Design the cover over a pool cleaner's valve, which owners open by hand to clear leaves. Lengths run from the opening's lower end, depths from the outer face.

The opening is 146.2 mm long in a tube 40 mm wide with 3 mm walls; its side rims lie 10 mm deep, about 33 mm apart inside. Suction of 0.8 bar pushes each flank inward with about 150 N at the rim, and you must hold them apart. A 4 mm hinge pin with two flats, 3 mm apart lengthwise, sits in the handle's root at 152.5 mm, 1.5 mm above the face, in a pocket 22.2 mm wide. The cover can open 38°, until it lies against the handle.

A flapper's cross-bar swings past at 22.9 mm; when seated, its top is 23.8 mm deep. Keep the water above it nearly shut off, and stop its lift at 7.5°. A latch bolt, 9.6 mm wide and 2.8 mm thick with its top 4.1 mm deep, slides 3.5 mm lengthwise, worked from outside. Up to 11 mm its head is 14 mm wide and 4.4 mm thick. Behind its upper end, at 36 mm, lies a spring 4.5 mm in diameter and 16 mm long as fitted, with its axis 5.9 mm deep.

Sun, chlorine; 30,000 a year.

Sun and chlorine point to ASA, moulded with a 3 mm wall. The flanks decide the inside. A lip 93 mm long and 1.8 mm thick stands inside each rim and, with the baffle's end, takes the 150 N. Its lower end is eased by 0.35 mm over 25 mm, so that the load comes on gradually.

A baffle across the hatch reaches 26.5 mm deep, 2.7 mm past the top of the seated cross-bar, and leaves 1.4 mm to its face. Two ramps brace it, and its bevelled ends lead the hatch into the opening. Four ribs behind it stop the lifted cross-bar; the inner two also guide the bolt.

At the upper end a clip 22 mm wide wraps most of the pin. Its mouth is 2.85 mm, so it snaps over the 3 mm flats only when the hatch stands open at 38°, and cannot come off when shut. A slot 10 mm wide and 26 mm long takes the latch's thumb piece. Two side tabs give fingers a hold.

CAD program (FreeCAD, mm):

```python
"""Hatch."""

import math

import FreeCAD as App
import Part
from FreeCAD import Vector

WALL = 3
SHUT_OFF = 3                        # the lean of an opening's edge, where the mould's halves shut on each other
SHELL_COVE = 1.2
FRONT_T, FRONT_SLOPE = 57.5, 0.1    # the front face at s = 0, and its fall along s
SIDE_LEAN = 0.8                     # the flanks close in toward the front face
CROWN_R = 90
HALF_WIDTH = 20
BAY_END = 200
TUBE_ROWS = [                       # s, half width, front face, its crown, corner radius
    (-45, HALF_WIDTH, FRONT_T + 45 * FRONT_SLOPE, 2.5, 4),
    (BAY_END, HALF_WIDTH, FRONT_T - BAY_END * FRONT_SLOPE, 2.5, 6)]
HATCH_S, HATCH_LENGTH, HATCH_DEEP = 50, 146.2, 10
HATCH_GAP = 0.2
TAB_U, TAB_OUT = (7, 21), 23
LATCH_SLOT, LATCH_WIDE = (9, 35), 10
LATCH_TRAVEL = 3.5
BOLT_END, BOLT_TOP, BOLT_THICK = 36, -4.1, 2.8
SPRING_D = 4.5
SPRING_FITTED = 16
SPRING_W = -5.9
RIM_LIP_U, RIM_LIP_W, RIM_LIP_THICK = (45, 138), -12.2, 1.8     # a lip inside each rim, from where the lifted blade clears it
RIM_LIP_EASE = (0.35, 25)                      # across and along its lower end, which so takes up the flank's load gradually
BAFFLE_U, BAFFLE_EDGE = (19.3, 21.5), -26.5    # its edge laps the seated cross-bar, and the head swings close behind it
BAFFLE_LEAD_IN = (2, 3)                        # across and along its ends
GUSSET_U, GUSSET_Y = 3, (9.4, 11.4)
GUIDE_W = BOLT_TOP - BOLT_THICK - 0.1          # the floor of the bolt's way through the baffle
HINGE_AT, HINGE_D, HINGE_FLATS = (152.5, 1.5), 4, 3   # a pin in the handle's root
CLIP_HALF, CLIP_WALL, CLIP_SNAP = 11, 1.3, 0.15       # the clip that wraps it
HINGE_PLAY = 0.12                                     # in the clip and at each of its cheeks
HATCH_SWING = 38                               # until it lies against the handle
PIVOT_S, PIVOT_T, FLAP_TILT = 196, 14, 1.4
CROSSBAR_HIGH = 9.5
FLAP_LIFT = 7.5                                # from its seat to the stops under the hatch


def turned(angle):
    """A turn about the y axis."""
    return App.Placement(Vector(), App.Rotation(Vector(0, 1, 0), angle))


XY = App.Placement()
XZ = App.Placement(Vector(), App.Rotation(Vector(1, 0, 0), 90))
YZ = App.Placement(Vector(), App.Rotation(Vector(1, 1, 1), 120))
FRONT_TILT = math.degrees(math.atan(FRONT_SLOPE))
# The tube's axis, seen from the hatch: y is t, z is s
AXIS = turned(-FRONT_TILT) * YZ * App.Placement(Vector(0, HATCH_S * FRONT_SLOPE - FRONT_T, -HATCH_S), App.Rotation())
FLAPPER = App.Placement(AXIS.multVec(Vector(0, PIVOT_T, PIVOT_S)), turned(FLAP_TILT - FRONT_TILT).Rotation)


def slope(angle):
    return math.tan(math.radians(angle))


def path(corners, height=0, inset=0, closed=True):
    """Lines through the corners and arcs that round them; a radius that doesn't fit shrinks."""
    points, count = [Vector(c[0], c[1], height) for c in corners], len(corners)
    sides = [points[(k + 1) % count] - points[k] for k in range(count)]
    turns = [sides[k - 1].getAngle(sides[k]) for k in range(count)]
    wanted = [c[2] * math.tan(turn / 2) if len(c) > 2 else 0 for c, turn in zip(corners, turns)]
    fits = [min(1, 0.98 * sides[k].Length / (wanted[k] + wanted[(k + 1) % count] + 1e-9)) for k in range(count)]
    # The inset moves each side toward the inside, whichever way the corners run
    area = sum(a.x * b.y - a.y * b.x for a, b in zip(points, points[1:] + points[:1]))
    shift = inset if area > 0 else -inset
    ways = [Vector(side).normalize() for side in sides]
    insets = [Vector(-way.y, way.x, 0) * shift for way in ways]
    edges, ends = [], []
    for k, point in enumerate(points):
        back, before, after = wanted[k] * min(fits[k - 1], fits[k]), ways[k - 1], ways[k]
        half_cos = math.cos(turns[k] / 2)
        inward = (insets[k - 1] + insets[k]) * (0.5 / half_cos)
        if back:
            ends.append((point - before * back + insets[k - 1], point + after * back + insets[k]))
        else:
            corner = point + inward * (1 / half_cos)
            ends.append((corner, corner))
        if k:
            edges.append(Part.makeLine(ends[k - 1][1], ends[k][0]))
        if back:
            middle = point + (after - before).normalize() * (back * math.tan(turns[k] / 4)) + inward
            edges.append(Part.Arc(ends[k][0], middle, ends[k][1]).toShape())
    if closed:
        edges.append(Part.makeLine(ends[-1][1], ends[0][0]))
    return edges


def prism(corners, plane, start, end, draft):
    """The outline at start along the plane's normal, drawn to end; it narrows on the way by the draft."""
    wire = Part.Wire(path(corners, start))
    if draft:
        far = Part.Wire(path(corners, end, abs(end - start) * slope(draft)))
        solid = Part.makeLoft([wire, far], True, True)
    else:
        solid = Part.Face(wire).extrude(Vector(0, 0, end - start))
    return solid.transformed(plane.toMatrix())


def box(u0, u1, v0, v1, radius=0):
    return [(u0, v0, radius), (u1, v0, radius), (u1, v1, radius), (u0, v1, radius)]


def post(plane, diameter, length, draft):
    """A round pin or boss along the plane's normal, narrowing by the draft."""
    cone = Part.makeCone(diameter / 2, diameter / 2 - length * slope(draft), length)
    return cone.transformed(plane.toMatrix())


def above(plane):
    """A block that fills the space on the plane's upper side."""
    return Part.makeBox(400, 400, 100, Vector(-200, -200, 0)).transformed(plane.toMatrix())


def tube(inset=0):
    """Round at the back, flat at the flanks and crowned in front."""
    sections = []
    for s, half, front, crown, corner in TUBE_ROWS:
        half, front, corner = half - inset, front - inset, max(corner - inset, 1)
        shoulder = half - (front - crown) * slope(SIDE_LEAN)
        edges = path([(half, 0), (shoulder, front - crown, corner), (0, front + crown / 3.5, CROWN_R * (half - corner) / 18),
                      (-shoulder, front - crown, corner), (-half, 0)], s, closed=False)
        edges.append(Part.Arc(Vector(-half, 0, s), Vector(0, -half, s), Vector(half, 0, s)).toShape())
        sections.append(Part.Wire(edges))
    return Part.makeLoft(sections, True, True).transformed(AXIS.toMatrix())


def latch_slot():
    """Square below, round above."""
    half, (start, end) = LATCH_WIDE / 2, LATCH_SLOT
    return [(start, -half, 0.5), (end, -half, half - 0.1), (end, half, half - 0.1), (start, half, 0.5)]


def across(side, a, b):
    return sorted((side * a, side * b))


def hatch_skin():
    length, deep = HATCH_LENGTH - HATCH_GAP, HATCH_DEEP + 0.1
    skin = tube().common(prism([(HATCH_GAP, -deep), (length, -deep), (length - 0.15, 2), (HATCH_GAP + 0.15, 2)], XZ, -25, 25, 0))
    added = [prism(box(*TAB_U, *across(side, HALF_WIDTH - 2, TAB_OUT), 1.5), XY, -deep, -deep + 5.5, 3) for side in (1, -1)]
    # The bar that guards the latch, and the flat for the emblem
    added.append(prism([(0.6, -2), (LATCH_SLOT[0] - 1.5, -2), (LATCH_SLOT[0] - 2.5, 2, 1.5), (1, 2, 1.5)], XZ, -7.5, 7.5, 0))
    skin = skin.multiFuse(added).removeSplitter()
    return skin.cut(prism(box(63, 117, -12, 12), XY, 2, -0.8, 0))


def rim_reliefs():
    """At each end of the hatch, the inner edges of its flanks lean out toward the rim."""
    reliefs = []
    for u0, u1 in ((-2, 1), (HATCH_LENGTH - 1, HATCH_LENGTH + 2)):
        t = FRONT_T - (HATCH_S + u0) * FRONT_SLOPE - HATCH_DEEP
        half = HALF_WIDTH - WALL - t * slope(SIDE_LEAN) + 0.3
        reliefs.append(prism(box(u0, u1, -half, half), XY, -HATCH_DEEP - 1, -6.5, SHUT_OFF))
    return reliefs


def baffle():
    """A wall across the hatch. It shuts the passage over the flapper's head, and its bevelled ends lead the hatch in."""
    (front, back), (bevel, bevel_high), inside, rim = BAFFLE_U, BAFFLE_LEAD_IN, HALF_WIDTH - WALL - 0.7, -HATCH_DEEP - 0.1
    side = [(inside - 3, -3), (inside + 1.2, -5), (inside + 1.1, rim), (inside, rim), (inside - 0.15, BAFFLE_EDGE + bevel_high), (inside - bevel, BAFFLE_EDGE)]
    wall = prism(side + [(-y, w) for y, w in reversed(side)], YZ, front - 1, back + 2, 0)
    wall = wall.common(prism([(front - 0.3, -2), (back + 0.7, -2), (back, BAFFLE_EDGE), (front, BAFFLE_EDGE)], XZ, -HALF_WIDTH, HALF_WIDTH, 0))
    # Two ramps brace it, and carry leaves over its edge
    normal = Vector(-BAFFLE_EDGE - 6, 0, front - GUSSET_U)
    ramp = above(App.Placement(Vector(front, 0, BAFFLE_EDGE + 0.5), App.Rotation(Vector(0, 0, 1), normal)))
    gussets = [prism(box(GUSSET_U, front + 1, *across(way, *GUSSET_Y)), XY, -2.5, BAFFLE_EDGE, 0.6).common(ramp) for way in (1, -1)]
    return wall.multiFuse(gussets).removeSplitter()


def rim_lip(side):
    """It locates the hatch, and holds the flank out against the suction along the upper two thirds of the rim."""
    (start, end), (ease, run), inside, rim = RIM_LIP_U, RIM_LIP_EASE, HALF_WIDTH - WALL - 0.7, -HATCH_DEEP - 0.1
    back = inside - RIM_LIP_THICK
    sections = []
    for u, face in ((start, inside - ease), (start + run, inside), (end, inside)):
        section = [(back - 0.1, -4.9, SHELL_COVE), (back - 3, -4), (inside, -4), (inside + 1.2, -5), (inside + 1.1, rim),
                   (face, rim), (face - 0.02, rim - 0.9), (face - 0.9, RIM_LIP_W), (back, RIM_LIP_W)]
        sections.append(Part.Wire(path([(side * y, w, *radius) for y, w, *radius in section], u)))
    lip = Part.makeLoft(sections, True, True).transformed(YZ.toMatrix())
    return lip.common(prism(box(start, end, -HALF_WIDTH, HALF_WIDTH), XY, -2.5, RIM_LIP_W - 1, 0.6))


def hatch_ribs():
    """What stands on the underside of the hatch."""
    guide, seat = LATCH_WIDE / 2 + 0.3, BOLT_END + SPRING_FITTED
    rim, under_spring = -HATCH_DEEP - 0.1, SPRING_W - SPRING_D / 2 - 0.1
    lifted = FLAPPER * turned(FLAP_LIFT) * App.Placement(Vector(0, 0, CROSSBAR_HIGH), App.Rotation())
    # The land that the bolt slides on, which ends short of the spring; and the spring's seat
    land = prism(box(0.6, BOLT_END - 0.3, -GUSSET_Y[0] - 0.5, GUSSET_Y[0] + 0.5), XY, -2, BOLT_TOP + 0.1, 0)
    ribs = [prism(box(seat - 0.05, seat + 2, -5, 5), XY, -2, under_spring, 0.6), baffle()]
    # Four ribs stop the lifted cross-bar; the inner two also guide the bolt
    clear = above(lifted)
    for side in (1, -1):
        for edges_y in ((guide, guide + 2), GUSSET_Y):
            rib = prism(box(BAFFLE_U[1] - 0.3, BOLT_END, *across(side, *edges_y)), XY, -2.5, rim, 0.6)
            ribs.append(rib.common(clear))
    for side in (1, -1):
        # The cheeks of the spring
        ribs.append(prism(box(BOLT_END + LATCH_TRAVEL + 1, seat + 1, *across(side, SPRING_D / 2 + 0.3, 4.6)), XY, -2, under_spring, 0.6))
        ribs.append(rim_lip(side))
    return land.multiFuse(ribs).removeSplitter()


def hatch_clip():
    """A gooseneck under the handle's root, and a clip that wraps three quarters of the hinge pin; about the pin."""
    bore, mouth, end = HINGE_D + HINGE_PLAY, (HINGE_FLATS - CLIP_SNAP) / 2, HATCH_LENGTH - HATCH_GAP - HINGE_AT[0]
    neck = [(end - 4, -3.5), (end - 0.3, -3.5), (-3.2, -5.8, 0.8), (-0.6, -2.6), (1.5, -2.6), (-2.2, -8.6, 3), (end - 4, -6.4)]
    way_in = [(0, -mouth), (2.2, -mouth), (4.5, -mouth - 1.3), (4.5, mouth + 1.3), (2.2, mouth), (0, mouth)]
    clip = post(XZ, bore + 2 * CLIP_WALL, CLIP_HALF, 0.6).fuse(prism(neck, XZ, 0, CLIP_HALF, 0.6))
    clip = clip.cut(post(XZ, bore, CLIP_HALF, -0.6))
    clip = clip.cut(prism(way_in, turned(-90 - HATCH_SWING) * XZ, 0, CLIP_HALF, -0.6))
    return clip.fuse(clip.mirror(Vector(), Vector(0, 1, 0))).removeSplitter()


def latch_way():
    """The button's slot, which runs on through the baffle for the bolt."""
    return prism(latch_slot(), XY, GUIDE_W, 1, -0.6)


hatch = hatch_skin()
for hollow in [tube(WALL), *rim_reliefs()]:
    hatch = hatch.cut(hollow)
hatch = hatch.fuse(hatch_ribs()).removeSplitter()
hatch = hatch.cut(latch_way())
hatch = hatch.fuse(hatch_clip().translated(Vector(HINGE_AT[0], 0, HINGE_AT[1])))

result = hatch.removeSplitter()
Part.show(result)
```
